A joint actuator reads two magnets to know which of eight rotor turns it is in. One magnet sits on the rotor. This wheel carries the other and must fall exactly one turn behind in eight. Distances in mm from the inner face of the wheel's bearing.

- Driving pinion on the rotor: 28 teeth, module 0.5, 20°, teeth from 6 to 8, up to 2,320 rpm.
- Wheel axis: 15 from the pinion's.
- Bearing: 3 × 7 × 3, from 0 to 3. A fixed lip with a 5.5 bore lies over it from 3 to 4, and the wheel goes in from the far side of that lip.
- Magnet: disc 3 × 2, its face at 8.2. The sensor's board is at 10.
- The wheel must not disturb the magnet's field.
- It drives nothing.
- 1,000 a year.

Seven wheel turns for eight rotor turns needs 28 × 8/7 = 32 teeth, and (28 + 32) × 0.5 / 2 gives the 15 mm distance.

With no load to carry, the wheel can be aluminium, which leaves the magnet's field alone as steel would not. It is 7075-T6, turned and hobbed.

The stub is 2.98 mm across, which leaves room for adhesive in the bearing. A 4.2 mm collar passes the lip's 5.5 mm bore and rests on the inner ring. The 6 mm boss begins 0.4 mm above the lip.

The teeth are 2 mm wide and thinned by 0.05 mm. With as much off the pinion, the play is 0.1 / 8 rad = 0.7° at the wheel. Neighbouring rotor turns differ by 45°, so that does no harm.

The magnet is glued into a pocket 3.1 mm across and 2 mm deep, flush with the end.

The part in CadQuery (millimetres):

```python
"""Encoder wheel. Runs on its own stub, and holds the output encoder's magnet."""

import math
import cadquery as cq

body_length = 44  # without the driver
lead_in = 0.3
slip = 0.04
magnet_play = 0.1
wheel_bearing = (3, 7, 3)  # 683-ZZ
wheel_journal = wheel_bearing[0] - slip / 2
module = 0.5
pressure_angle = 20
backlash = 0.025  # only the default of gear_outline; this wheel takes encoder_backlash
wheel_teeth = 32
encoder_face = 2
encoder_backlash = 0.05  # taken off each gear
wheel_boss_d, wheel_collar_d, wheel_collar = 6, 4.2, 1.4
wheel_magnet = (3, 2)  # small, so that its stray field turns the rotor's reading by only 0.5 degrees
plate_thick = 3
boss_height = 4
z_gears, z_wheel_end = 43, 45.2  # underside of the encoder gears, top of the wheel and its magnet
z_plate = body_length - plate_thick
z_wheel = z_plate - boss_height


def polar(r, angle):
    return r * math.cos(math.radians(angle)), r * math.sin(math.radians(angle))


def tip_d(teeth, x=0):
    return module * (teeth + 2 + 2 * x)


def half_tooth(teeth, x, thinner, r):
    """Half the angle that an involute tooth with profile shift x takes up at radius r."""
    alpha = math.radians(pressure_angle)
    here = math.acos(min(1, module * teeth / 2 * math.cos(alpha) / r))
    at_pitch = (math.pi / 2 + 2 * x * math.tan(alpha) - thinner / module) / teeth
    return math.degrees(at_pitch + math.tan(alpha) - alpha - math.tan(here) + here)


def gear_outline(teeth, x=0, play=backlash):
    """Involute teeth with round roots, the first on +x."""
    r_pitch, r_tip = module * teeth / 2, tip_d(teeth, x) / 2
    bottom = r_tip - 2.25 * module
    start = max(bottom + 0.4 * module, r_pitch * math.cos(math.radians(pressure_angle)))
    flank = [(r, half_tooth(teeth, x, play, r)) for r in (start + (r_tip - start) * f for f in (0, 0.15, 0.5, 1))]
    step = 360 / teeth
    outline = cq.Workplane("XY").moveTo(*polar(start, -flank[0][1]))
    for k in range(teeth):
        middle = k * step
        rising = [polar(r, middle - a) for r, a in flank]
        falling = [polar(r, middle + a) for r, a in reversed(flank)]
        outline = (
            outline
            .spline(rising[1:], includeCurrent=True)
            .threePointArc(polar(r_tip, middle), falling[0])
            .spline(falling[1:], includeCurrent=True)
            .threePointArc(polar(bottom, middle + step / 2), polar(start, middle + step - flank[0][1]))
        )
    return outline.close()


wheel_length = z_wheel_end - z_wheel
wheel_teeth_from = z_gears - z_wheel
wheel_stub = [
    (wheel_journal, 0), (wheel_journal, wheel_bearing[2]), (wheel_collar_d, wheel_bearing[2]),
    (wheel_collar_d, wheel_bearing[2] + wheel_collar), (wheel_boss_d, wheel_bearing[2] + wheel_collar)]
wheel_pocket_d = wheel_magnet[0] + magnet_play

teeth = (
    gear_outline(wheel_teeth, play=encoder_backlash)
    .extrude(encoder_face)
    .translate((0, 0, wheel_teeth_from))
)
section = [(0, 0), *wheel_stub, (wheel_boss_d, wheel_length), (0, wheel_length)]
wheel = (
    cq.Workplane("XZ")
    .polyline([(d / 2, z) for d, z in section])
    .close()
    .revolve(360, (0, 0, 0), (0, 1, 0))
    .faces("<Z").edges().chamfer(lead_in)
    .union(teeth)
    .faces(">Z").workplane(origin=(0, 0, wheel_length))
    .hole(wheel_pocket_d, wheel_magnet[1])
)

result = wheel
```
